A drone's back is a 1 mm plastic shell with a hatch opening 94 mm wide, from y = 290 to 654 behind the nose, with 12 mm corners; the shell needs an edge here that stiffens it, carries a flush 1 mm hatch and keeps rain out. Outside, the back is a superellipse whose half width, height and exponent follow cubics through 80/80/2 at y = 268, 74/79/2.3 at 470, 69/73/2.3 at 720 and 58/58/2 at 890. The hatch has M3 screws on the centre line at y = 299, 480 and 645, undone at every battery change, each through a 9 mm pad that ends 2 mm below the outside, and packs 82 wide and 145 long go straight down through the opening, centred at y = 385; 120 aircraft are built a year.

This is a doubly curved ring with bosses, so I print it from PA12 powder: it follows the shell exactly and needs no tool.

A 2.2 mm flange laps 6 mm under the shell for glue and reaches 4 mm into the opening as a ledge. The ledge lies 2 mm below the outside, which leaves it 1.35 mm thick between the opening's edge and the rim. Under the 1 mm hatch that leaves 1 mm for a 1.5 mm foam gasket, squeezed by a third. A rim 2.5 mm wide runs down to about 8 mm below the outside and stiffens the long edges.

The clear width is 86 mm, 2 mm more than a pack on each side. The middle screw needs support, so an 8 mm wide bridge crosses at y = 480; its boss is still 16 mm behind the pack's path. Three 13 mm bosses have 4 mm holes for melted-in brass inserts, because threads in nylon would wear.

The part in FreeCAD (millimetres):

```python
"""Battery sill."""

import math
import FreeCAD as App
import Part
from FreeCAD import Vector

GLUE = 0.15
HULL = ((268, 80, 80, 80, 2), (470, 74, 69, 79, 2.3), (720, 69, 63, 73, 2.3), (890, 58, 58, 58, 2))
HULL_END = HULL[-1][0]
SHELL = 1
LINING = SHELL + GLUE
HATCH_HALF, HATCH_R, SILL_LAP, SILL_LEDGE, SILL_T = 47, 12, 6, 4, 2.2
BATTERY_HATCH = (290, 654, HATCH_HALF, HATCH_HALF)
HATCH_SCREW_IN = 9
HATCH_BRIDGE_Y = 480
GASKET_SEAT = SHELL + 1
TAIL = ((58, 890), (53.5, 922), (43.5, 955), (34, 988), (29.5, 1022), (29, 1058))  # radius, y
TAIL_BLEND = 40
UPPER = 1


def polar(radius, degrees):
    return radius * math.cos(math.radians(degrees)), radius * math.sin(math.radians(degrees))


def steps(start, end, count):
    return [start + (end - start) * k / count for k in range(count + 1)]


def smooth(points):
    curve = Part.BSplineCurve()
    curve.interpolate(Points=points, Parameters=steps(0, 1, len(points) - 1))
    return curve.toShape()


def between(one, other):
    """The closed outline between two rows of points that run the same way."""
    return Part.Wire([
        smooth(one),
        Part.LineSegment(one[-1], other[-1]).toShape(),
        smooth(other[::-1]),
        Part.LineSegment(other[0], one[0]).toShape(),
    ])


def block(xs, ys, zs):
    return Part.makeBox(abs(xs[1] - xs[0]), abs(ys[1] - ys[0]), abs(zs[1] - zs[0]), Vector(min(xs), min(ys), min(zs)))


def fair(rows, y):
    """The other values of the rows at y, on the fair curve through them."""
    weights = [math.prod((y - other[0]) / (row[0] - other[0]) for other in rows if other is not row) for row in rows]
    return [sum(w * row[k] for w, row in zip(weights, rows)) for k in range(1, len(rows[0]))]


def hull_row(y):
    """Half width, belly, back and fullness at y; behind its last row the fuselage runs smoothly into the round tail."""
    t = min(max((y - HULL_END) / TAIL_BLEND, 0), 1)
    share, (radius,) = t * t * (3 - 2 * t), fair([row[::-1] for row in TAIL], y)
    return [(1 - share) * body + share * tail for body, tail in zip(fair(HULL, y), (radius, radius, radius, 2))]


def hull_top(y):
    return hull_row(y)[2]


def hull_point(y, face, angle, inset=0):
    """The angle counts from the right side toward the back or the belly."""
    half, belly, back, fullness = hull_row(y)
    c, s = polar(1, angle)
    reach = (abs(c) ** fullness + abs(s) ** fullness) ** (-1 / fullness)
    return Vector((half - inset) * reach * c, y, face * ((back if face == UPPER else belly) - inset) * reach * s)


def hull_line(y, face, inset=0):
    return [hull_point(y, face, angle, inset) for angle in steps(0, 180, 18)]


def hull_layer(face, insets, length):
    sections = [between(*(hull_line(y, face, inset) for inset in insets)) for y in steps(*length, 8)]
    return Part.makeLoft(sections, True, False, False, 8)


def hatch_plan(hatch, inset=0):
    """A tall upright prism on a hatch's outline."""
    front, rear, front_half, rear_half = hatch
    corners = [
        Vector(inset - front_half, front + inset, -200),
        Vector(front_half - inset, front + inset, -200),
        Vector(rear_half - inset, rear - inset, -200),
        Vector(inset - rear_half, rear - inset, -200),
    ]
    prism = Part.Face(Part.makePolygon(corners + corners[:1])).extrude(Vector(0, 0, 400))
    uprights = [e for e in prism.Edges if e.BoundBox.ZLength > 1]
    return prism.makeFillet(HATCH_R - inset, uprights)


def hull_patch(hatch, insets, edge):
    """A piece of the back, between two depths, inside a hatch's outline."""
    return hull_layer(UPPER, insets, (hatch[0] - 10, hatch[1] + 10)).common(hatch_plan(hatch, edge))


def hull_ring(hatch, insets, edges):
    return hull_patch(hatch, insets, edges[0]).cut(hatch_plan(hatch, edges[1]))


def stiff_sill(hatch, rim):
    """With a rim of that depth round its opening."""
    plate = hull_patch(hatch, (LINING, LINING + SILL_T), -SILL_LAP)
    stiffener = hull_patch(hatch, (LINING + 1, LINING + rim), SILL_LEDGE - 2.5)
    return plate.fuse(stiffener).removeSplitter().cut(hatch_plan(hatch, SILL_LEDGE))


def back_band(insets, length, half):
    return hull_layer(UPPER, insets, length).common(block((-half, half), (length[0] - 5, length[1] + 5), (0, 100)))


HATCH_SEATS = [Vector(0, y, hull_top(y) - GASKET_SEAT) for y in (BATTERY_HATCH[0] + HATCH_SCREW_IN, HATCH_BRIDGE_Y, BATTERY_HATCH[1] - HATCH_SCREW_IN)]

ring = stiff_sill(BATTERY_HATCH, 7)
ring = ring.fuse(back_band((LINING + 1.5, LINING + 5), (HATCH_BRIDGE_Y - 4, HATCH_BRIDGE_Y + 4), HATCH_HALF - 2))  # bridge for the middle screw
for seat in HATCH_SEATS:
    ring = ring.fuse(Part.makeCylinder(13 / 2, 8, seat - Vector(0, 0, 8)))
ring = ring.removeSplitter()
ring = ring.cut(hull_ring(BATTERY_HATCH, (0, GASKET_SEAT), (0, SILL_LEDGE + 0.2)))
for seat in HATCH_SEATS:
    ring = ring.cut(Part.makeCylinder(4 / 2, 8, seat - Vector(0, 0, 8)))

result = ring
Part.show(result)
```
